- One of two dummy seats in the open cab of a 1/12 scale car, seen from the front, the sides and above.
- Datum: the floor, at the middle of the seat's rear edge.
- It stands on a flat floor 1.8 mm thick, with two holes on the centre line, 19 and 33 mm ahead of the datum. Screws of 2 x 6 mm come up through them.
- A cross bar passes 3 mm behind the datum, the roof's bars 51 mm above the floor.
- The floor's flat ends 15 mm to the outer side, but only 2 mm in the rear 11 mm, where the floor's corner is cut away.
- No load but knocks and fingers; it must not rattle.
- The same seat serves left and right; 200,000 a year.

To serve both sides the seat is symmetrical. It is a hollow ABS shell, parted at its base, so everything must narrow upward for the mould to open straight, with no slides. This sets two shapes. Beside the headrest, from 35 to 42 mm up, the back's bolsters run in toward the middle. With shoulders only 15.6 mm wide at the top, their inner faces would overhang and catch the mould by about 0.3 mm. So the shoulders are 18 mm wide there, and over those 7 mm the back's front face recedes by 1.1 mm and the bolsters' tips by 2.4 mm. Along the seams of the padding, the outer panels' edges lie 2.9 mm from the middle at the foot and 3.1 mm at 23 mm up; at 2.7 mm they would catch the mould by 0.05 mm. The back goes from 28 mm wide at the floor to a headrest 47 mm up, which leaves 4 mm under the roof's bars. With its bolsters the seat is 29.4 mm wide; only its rear outer corner overhangs the floor.

From below, the core hollows out the cushion to a 1.6 mm top and follows the back up, with a smaller core in the headrest. A solid back would sink and show it. So would solid bolsters and shoulders, about 5 mm thick on the back and 4 mm on the cushion. The back's core therefore reaches into its bolsters and ends 1.6 mm under the shoulders, and a blade on each side, 1.4 mm thick at the floor and 0.9 mm at its top, cores the cushion's bolsters. That leaves walls of about 1.2 to 2 mm. Two bosses of 4.6 mm with 1.6 mm pilots stand over the floor's holes; the screws bite 4.2 mm. Three raised panels on the back, with seams between them, give it the look of padding.

The model, in build123d:

```python
"""Seat. Origin under the middle of the back's rear edge."""

import math
from build123d import *

DRAFT = 1  # degrees, on walls
FINE = 0.7  # degrees, on ribs, bosses and bores
SMALL_PILOT = 1.6
SMALL_BOSS_D = 4.6
SEAT_SCREWS = (19, 33)


def lean(height, draft=DRAFT):
    """How far a drafted wall moves over a height."""
    return abs(height) * math.tan(math.radians(draft))


def mirrored(half):
    """A closed run of points from the half on +y, given from front to back."""
    return [*half, *[(p[0], -p[1], *p[2:]) for p in reversed(half) if p[1]]]


def outline(points, radius=0):
    """A sketch through the points, its corners rounded; a third number gives a corner its own radius."""
    if sum(a[0] * b[1] - a[1] * b[0] for a, b in zip(points, [*points[1:], points[0]])) < 0:
        points = points[::-1]
    corners, edges = [], []
    for before, here, after in zip([points[-1], *points], points, [*points[1:], points[0]]):
        p, r = Vector(*here[:2]), here[2] if len(here) > 2 else radius
        u, v = (Vector(*before[:2]) - p).normalized(), (Vector(*after[:2]) - p).normalized()
        half = math.radians(u.get_angle(v)) / 2
        reach = r / math.tan(half)
        corners.append((p + u * reach, p + (u + v).normalized() * (r / math.sin(half) - r), p + v * reach) if r else (p,))
    for corner, following in zip(corners, [*corners[1:], corners[0]]):
        if len(corner) == 3:
            edges.append(Edge.make_three_point_arc(*corner))
        if (following[0] - corner[-1]).length > 1e-6:
            edges.append(Edge.make_line(corner[-1], following[0]))
    return Face(Wire(edges))


def rect(x0, x1, y0, y1, radius=0, inset=0):
    (x0, x1), (y0, y1) = sorted((x0, x1)), sorted((y0, y1))
    x0, x1, y0, y1 = x0 + inset, x1 - inset, y0 + inset, y1 - inset
    return outline([(x0, y0), (x1, y0), (x1, y1), (x0, y1)], max(radius - inset, 0.6) if radius else 0)


def drawn(sketch, z0, z1, draft=DRAFT, edge=0):
    """The sketch drawn from z0 to z1, narrowing by the draft; edge rounds its far end."""
    solid = Solid.extrude_taper(sketch, (0, 0, abs(z1 - z0)), draft) if draft else Solid.extrude(sketch, (0, 0, abs(z1 - z0)))
    if edge:
        solid = solid.fillet(edge, solid.faces().sort_by(Axis.Z)[-1].edges())
    return (solid if z1 > z0 else solid.mirror(Plane.XY)).translate((0, 0, z0))


def sideways(sketch, y0, y1):
    """A sketch in (x, z) drawn straight from y0 to y1."""
    return Solid.extrude(Plane.XZ.offset(-y0) * sketch, (0, y1 - y0, 0))


def lengthways(sketch, x0, x1):
    """A sketch in (y, z) drawn straight from x0 to x1."""
    return Solid.extrude(Plane.YZ.offset(x0) * sketch, (x1 - x0, 0, 0))


def rod(start, end, d, tip=None):
    """A cylinder, or a cone that ends at diameter tip."""
    way = Vector(end) - Vector(start)
    plane = Plane(start, z_dir=way)
    return Solid.make_cone(d / 2, tip / 2, way.length, plane) if tip else Solid.make_cylinder(d / 2, way.length, plane)


def peg(start, end, d, draft=FINE):
    return rod(start, end, d, d - 2 * lean((Vector(end) - Vector(start)).length, draft))


def cut(tools):
    add(tools, mode=Mode.SUBTRACT)


def pad(sketch, z0, z1, draft=DRAFT, edge=0):
    add(drawn(sketch, z0, z1, draft, edge))


def posts(points, d, z0, z1, draft=FINE):
    """Round pins at the points, from z0 to z1."""
    return [peg((x, y, z0), (x, y, z1), d, draft) if draft else rod((x, y, z0), (x, y, z1), d) for x, y in points]


# Levels of the back: height, rear face, front face, tips of the bolsters, half width. Each lies within the one below, so that the mould opens
SEAT_LEVELS = [(0, 0, 13.5, 20, 14), (15, 0.8, 11.5, 17, 13.7), (28, 1.6, 9.8, 13.4, 12.9), (35, 2.2, 8.9, 11.2, 11.5), (42, 2.9, 7.8, 8.8, 9)]
CORE_TOP = (40.4, 2.6, 8.1, 9.4, 9.7)  # the back's level where its core ends, under the shoulders
SEAT_SHOULDER = 5.8  # where the back is widest


def seat_hollow():
    """The cores of the back with its bolsters, of the cushion, of the headrest and of the cushion's bolsters."""
    levels = [Pos(0, 0, z) * outline(mirrored([(front - 1.7, half * 0.5 + 0.5), (tips - 2.1, half - 2.4), (tips - 2.1, half - 1.6), (SEAT_SHOULDER + 0.4, half - 1.6),
                                               (rear + 1.7, half * 0.5)]), 0.4).outer_wire() for z, rear, front, tips, half in [*SEAT_LEVELS[:4], CORE_TOP]]
    blade = sideways(outline([(11, 0), (38.9, 0), (37.2, 12.1, 6.5), (25.2, 13.5, 10.5), (11, 8.4)]), -20, 20)  # 1.5 mm inside the bolster's side view
    blades = [(blade & drawn(rect(12.5, 42, s * 11.85, s * 13.25), 0, 20)).solid() for s in (1, -1)]
    return [Solid.make_loft(levels, ruled=True), drawn(rect(10, 38.3, -12.2, 12.2, 2), 0, 4.4), drawn(rect(4.3, 7, -5, 5, 0.6), 34, 44.5, 2), *blades]


with BuildPart() as seat:
    add(Solid.make_loft([Pos(0, 0, z) * outline(mirrored([(front, half * 0.5, 1.5), (tips, half - 2.6, 0.9), (tips - 0.2, half, 1.1), (SEAT_SHOULDER, half, 3),
                                                           (rear, half * 0.58, 2.5)])).outer_wire() for z, rear, front, tips, half in SEAT_LEVELS]))
    head = Solid.make_loft([Pos(0, 0, z) * rect(rear, front, -half, half, 2.2).outer_wire() for z, rear, front, half in ((30, 2.6, 9.2, 7.4), (47, 3.3, 8.1, 6.6))])
    add(head.fillet(1.9, head.faces().sort_by(Axis.Z)[-1].edges()))
    pad(rect(9, 40, -13.1, 13.1, 3.5), 0, 6, 3, 1.4)
    bolster = outline([(11, 0, 0), (40.4, 0, 0), (38.5, 13.5, 8), (25, 15, 12), (11, 10, 0)])
    add([(sideways(bolster, -20, 20) & drawn(rect(10, 42, s * 10.4, s * 14.7), 0, 20, 2)).solid() for s in (1, -1)])
    padding = sideways(outline([(9, 5), (13.4, 5), (10.1, 30), (9, 30)]), -9, 9)  # three panels on the back, with seams in a Y between them
    panels = [[(s * 2.9, 4), (s * 8.2, 4), (s * 8.2, 29), (s * 3.1, 23)] for s in (1, -1)] + [[(-2, 4), (2, 4), (1.8, 23), (-1.8, 23)]]
    add([(lengthways(outline(panel), 8, 15) & padding).solid() for panel in panels])
    cut(seat_hollow())
    holes = [(x, 0) for x in SEAT_SCREWS]
    add(posts(holes, SMALL_BOSS_D, 5, 0))
    cut(posts(holes, SMALL_PILOT, 0, 4.9))

result = seat.part
```
